- Closes the face of a fixed beam between an axis's end stop and the beam's end. Distances count from the beam's end and its underside.
- The stop's outer side is at 214 mm; don't touch it.
- Fixing: the cover's end plate has two M4 threads, 6 mm in, at heights 50 and 150. There is nothing to screw to elsewhere.
- Another cover panel begins at height 206. The end plate begins at height 10.
- A sensor cable passes through at 197 mm, height 112, in a grommet for a 10 mm hole.
- It carries only its own weight. Cleanroom.
- 12 a year.

This is a flat cover, so it stays a flat sheet: 2 mm DC01 steel, 212 x 195 mm, laser-cut, tumbled to take off the sharp edges, and powder coated.

The outline leaves 2 mm to the stop and 1 mm to the panel above, so it fits between them without being trimmed by hand. The 10 mm hole holds the cable's grommet.

Both screws are at the outer end, so the sheet stands out 206 mm from them. A push of 20 N on the free edge bends it about 2 mm (20 × 206³ / (3 × 210,000 × 130)). That is acceptable for a cover, and it saves a bracket beside the stop.

The part in build123d (millimetres):

```python
"""Wide skirt. x counts from the middle of the beam, whose end is here at x = -1090, y up from its underside and z out from its face."""

import math
from collections import namedtuple
from functools import cache
from build123d import *

UP = (0, 0, 1)
HANGING = (Align.CENTER, Align.CENTER, Align.MAX)
SHEET = 2
Thread = namedtuple("Thread", "pitch clear head sink key")  # ISO 261 coarse, ISO 273 medium (M24: coarse), ISO 4762 head
M = {2.5: Thread(0.45, 2.9, 4.5, 5, 2), 3: Thread(0.5, 3.4, 5.5, 6.5, 2.5), 4: Thread(0.7, 4.5, 7, 8, 3),
     5: Thread(0.8, 5.5, 8.5, 10, 4), 6: Thread(1, 6.6, 10, 11, 5), 8: Thread(1.25, 9, 13, 15, 6),
     10: Thread(1.5, 11, 16, 18, 8), 12: Thread(1.75, 13.5, 18, 20, 10), 16: Thread(2, 17.5, 24, 30, 14),
     24: Thread(3, 28, 36, 40, 19)}
ELBOW_AT = 37
Beam = namedtuple("Beam", "w face cover end_holes mid bump rail_l")  # mid: the middle of its axis; bump: from there to each stop
BEAM_L = 2180
BEAM_H = 200
REAR_BEAM = Beam(188, 258, 482, (-84, -148), 0, 856, 1720)
BUMP_MID = 102
BUMP_SENSOR = -10
COVER_U = 32
END_T = 12
END_FOOT = 10
WIDE_SKIRT_A = -878
LEG_SCREWS = (50, 150)
SKIRT_HOLE_D = 10
SILL_RELIEF = 6


def aim(point, way):
    """The place whose z axis leaves the point along way."""
    return Location(Plane(origin=point, z_dir=way))


def bore(points, way, d, depth):
    """Round holes from a face that looks along way."""
    with Locations(*[aim(p, way) for p in points]):
        Cylinder(d / 2, depth, align=HANGING, mode=Mode.SUBTRACT)


def clear(points, way, d, depth, sunk=0):
    """Clearance holes for screws of size d, counterbored if sunk."""
    bore(points, way, M[d].clear, depth)
    if sunk:
        bore(points, way, M[d].sink, sunk)


def level(points, z):
    return [(x, y, z) for x, y in points]


def sensor_outlet(beam, end):
    """Where along and up a beam the cable leaves a limit sensor's plug."""
    return beam.mid + end * (beam.bump + ELBOW_AT), BUMP_MID + end * BUMP_SENSOR


def skirt(start, holes=()):
    """Covers the beam's face from start to the nearer end."""
    end = math.copysign(1, start)
    with BuildPart() as plate:
        with BuildSketch(Plane.XY.offset(COVER_U)):
            with Locations(((start + end * BEAM_L / 2) / 2, END_FOOT)):
                RectangleRounded(BEAM_L / 2 - abs(start), BEAM_H + SILL_RELIEF - END_FOOT - 1, 1, align=(Align.CENTER, Align.MIN))
        extrude(amount=-SHEET)
        clear([(end * (BEAM_L - END_T) / 2, h, COVER_U) for h in LEG_SCREWS], UP, 4, SHEET)
        if holes:
            bore(level(holes, COVER_U), UP, SKIRT_HOLE_D, SHEET)
    return plate.part


@cache
def make_wide_skirt():
    return skirt(WIDE_SKIRT_A, [sensor_outlet(REAR_BEAM, -1)])


result = make_wide_skirt()
```
